In a small humanoid robot, the plate under a knee or elbow servo is screwed back to back with the next limb piece. This part goes between them and lengthens the limb.

Requirements:
- Adds 4 mm; two may be stacked.
- The plate above is 38 x 25 mm. From its centre it has M2 holes at 8 mm along both axes and at the four corners of a 16 mm square, with an 8 mm opening in the middle. All must stay usable.
- The four corner screws clamp the stack. A stalled knee puts 1.5 N m across it, about 47 N a screw.
- Teachers want to screw add-ons to its edges with 2.2 mm thread-forming screws.
- 18,000 a year, for indoor use.

The part is squeezed between two flat faces, so a solid plate of 38 x 25 x 4 mm does the job and carries the 47 N a screw as plain pressure. At 18,000 a year it is moulded, in PC-ABS.

Eight 2.2 mm holes repeat the neighbours' pattern. The mould parts at half height, where its two halves may be slightly out of line. The middle hole is therefore 8 mm in the upper half and 8.6 in the lower, so that a shift does not narrow it.

For the add-ons, the edges have twelve 1.7 mm pilots, 3 mm deep: four along each long edge and two in each end. They sit at mid-height with 1.15 mm of plastic above and below (0.65 at the chamfered mouth), and between the screw holes, so none breaks into another. Four slides form them. Two 3 x 8 mm slots pass through the plate 14 mm from the centre. All outer edges are chamfered.

The model, in FreeCAD:

```python
"""Spacer."""

import math
import FreeCAD as App
import Part
from FreeCAD import Vector

GRID = 8
M2_HOLE = 2.2
PILOT = 1.7
CROSS = [(GRID, 0), (0, GRID), (-GRID, 0), (0, -GRID)]
SQUARE = [(GRID, GRID), (-GRID, GRID), (-GRID, -GRID), (GRID, -GRID)]
BUSH_BORE = 8
NARROW = 25
PLATE_HALF = 19
SPACER, SPACER_SLOT, SPACER_SLOT_X, SPACER_PEG = 4, (3, 8), 14, 3
X, Y, Z = Vector(1, 0, 0), Vector(0, 1, 0), Vector(0, 0, 1)


def slope(degrees):
    return math.tan(math.radians(degrees))


def hole(spots, way, d, depth):
    return [Part.makeCylinder(d / 2, depth, Vector(*p), way) for p in spots]


def rectangle(x, z, size):
    a, b = size[0] / 2, size[1] / 2
    corners = [(-a, -b), (a, -b), (a, b), (-a, b), (-a, -b)]
    return Part.makePolygon([Vector(x + u, v, z) for u, v in corners])


def pocket(x, z, size, depth, draft):
    """A rectangular pocket down from z, narrowing by its draft."""
    inset = 2 * depth * slope(draft)
    floor = (size[0] - inset, size[1] - inset)
    return Part.makeLoft([rectangle(x, z - depth, floor), rectangle(x, z, size)], True, True)


def at_height(spots, z):
    return [(x, y, z) for x, y in spots]


spacer = Part.makeBox(2 * PLATE_HALF, NARROW, SPACER, Vector(-PLATE_HALF, -NARROW / 2, 0))
spacer = spacer.makeChamfer(1, [e for e in spacer.Edges if e.BoundBox.ZLength > SPACER / 2])
spacer = spacer.makeChamfer(0.5, [e for e in spacer.Edges if e.BoundBox.ZLength < SPACER / 2])

cuts = hole(at_height(SQUARE + CROSS, 0), Z, M2_HOLE, SPACER)
cuts += hole([(0, 0, SPACER / 2)], Z, BUSH_BORE, SPACER)
cuts += hole([(0, 0, SPACER / 2)], Z * -1, BUSH_BORE + 0.6, SPACER)
for s in (1, -1):
    cuts.append(pocket(s * SPACER_SLOT_X, SPACER, SPACER_SLOT, SPACER, 1))
    cuts += hole([(s * PLATE_HALF, y, SPACER / 2) for y in (-GRID / 2 - 2, GRID / 2 + 2)], X * -s, PILOT, SPACER_PEG)
    cuts += hole([(x * GRID, s * NARROW / 2, SPACER / 2) for x in (-1.5, -0.5, 0.5, 1.5)], Y * -s, PILOT, SPACER_PEG)

result = spacer.cut(cuts)
Part.show(result)
```
